Four of these clamp a heatsink onto a server processor, and a technician undoes them at each swap. Heights are from the seating face.

- Stud: M4 x 0.7, seated after seven turns, pulling with 333 N for years at up to 70 °C.
- Seat: hardened steel with a 4.5 mm hole.
- Driver: T30 from above, up to 1.36 N m.
- Surroundings: a plastic holder with a 10.8 mm bore up to 7 mm. From there a 45 degree ramp closes it to 9 mm across at 7.9 mm. Its top is at 9.5 mm. The holder's lips are springy and must keep the part captive, yet let it rise 4.9 mm as it is undone.
- A lock wire passes overhead at 22 mm, also when the part is raised.
- It must find the stud's tip unaided.
- Plastics to UL 94 V-0.
- 80,000 a year at low cost.

At 80,000 a year moulding beats turning and broaching, because flange and drive recess come out of the tool together. PPS-GF40 is stiff and stands the heat. The thread is tapped afterwards.

The flange is 10.2 mm across, so the lips overlap it by 0.6 mm, and 1.8 mm thick, so it meets the ramp after rising 5.5 mm. Seven turns need 4.9. The 8.6 mm body passes the lips with 0.2 mm a side.

At 11.5 mm tall the nut stands 2 mm above the holder. The T30 recess is 3.5 mm deep and leaves 7.3 mm for thread, against 4.9 mm of stud travel. A countersink 5.4 mm wide finds the stud.

The seat between 5.4 and 9.4 mm diameter sees 333 / 46 = 7 MPa. Thread creep and the recess at full torque are to be tested.

The part in FreeCAD (millimetres):

```python
"""Nut."""

import FreeCAD as App
import Part
from FreeCAD import Vector
from math import atan2, cos, degrees, hypot, radians, sin, tan

NUT_D = 8.6
NUT_H = 11.5
NUT_FILLET = 0.25
FLANGE_D, FLANGE_T, FLANGE_CHAMFER = 10.2, 1.8, 0.4
THREAD_D = 4
THREAD_LEAD = 5.4
TORX_A, TORX_B, TORX_R, TORX_DEPTH, TORX_LEAD = 5.65, 4.1, 0.46, 3.5, 0.3  # ISO 10664 T30
DIMPLE_D, DIMPLE_AT, DIMPLE_DEPTH = 0.9, 3.35, 0.3
DRAFT = 0.6


def polar(radius, angle, z=0):
    return Vector(radius * cos(radians(angle)), radius * sin(radians(angle)), z)


def torx(z, offset=0):
    """The six-lobed section: each flute touches the lobes on both sides of it."""
    lobe = Vector(TORX_A / 2 - TORX_R, 0, 0)
    across, along = lobe.x * sin(radians(30)), lobe.x * cos(radians(30)) - TORX_B / 2
    flute_r = (across ** 2 + along ** 2 - TORX_R ** 2) / (2 * (TORX_R + along))
    flute = polar(TORX_B / 2 + flute_r, 30)
    end = lobe + (flute - lobe).normalize() * (TORX_R + offset)
    end_r, end_angle = hypot(end.x, end.y), degrees(atan2(end.y, end.x))
    tip_r, root_r = TORX_A / 2 + offset, TORX_B / 2 + offset
    edges = []
    for angle in range(0, 360, 60):
        start = polar(end_r, angle - end_angle, z)
        middle = polar(end_r, angle + end_angle, z)
        stop = polar(end_r, angle + 60 - end_angle, z)
        edges.append(Part.Arc(start, polar(tip_r, angle, z), middle).toShape())
        edges.append(Part.Arc(middle, polar(root_r, angle + 30, z), stop).toShape())
    return Part.Wire(edges)


bore = THREAD_D
lead = THREAD_LEAD

flange_top_r = FLANGE_D / 2 - (FLANGE_T - FLANGE_CHAMFER) * tan(radians(DRAFT))
nut_top_r = NUT_D / 2 - (NUT_H - FLANGE_T) * tan(radians(DRAFT))

profile = Part.makePolygon([
    Vector(0, 0, 0),
    Vector(FLANGE_D / 2 - FLANGE_CHAMFER, 0, 0),
    Vector(FLANGE_D / 2, 0, FLANGE_CHAMFER),
    Vector(flange_top_r, 0, FLANGE_T),
    Vector(NUT_D / 2, 0, FLANGE_T),
    Vector(nut_top_r, 0, NUT_H),
    Vector(0, 0, NUT_H),
    Vector(0, 0, 0),
])
nut = Part.Face(profile).revolve(Vector(0, 0, 0), Vector(0, 0, 1), 360)
circles = [e for e in nut.Edges if isinstance(e.Curve, Part.Circle)]
circles.sort(key=lambda e: e.Curve.Radius)
nut = nut.makeFillet(NUT_FILLET, circles[:2])

socket = Part.makeLoft(
    [torx(NUT_H - TORX_DEPTH), torx(NUT_H, TORX_DEPTH * tan(radians(DRAFT)))],
    True,  # solid
    True,  # ruled
)
nut = nut.cut(socket)
top = max(nut.Faces, key=lambda f: f.CenterOfMass.z)
rim = min(top.Wires, key=lambda w: w.BoundBox.DiagonalLength).Edges
nut = nut.makeChamfer(TORX_LEAD, rim)

nut = nut.cut(Part.makeCylinder(bore / 2, NUT_H))
for angle in range(30, 390, 60):
    at = polar(DIMPLE_AT, angle, NUT_H - DIMPLE_DEPTH)
    nut = nut.cut(Part.makeCylinder(DIMPLE_D / 2, DIMPLE_DEPTH, at))

# it finds the stud's tip
nut = nut.cut(Part.makeCone(lead / 2, 0, lead / 2))

result = nut
Part.show(result)
```
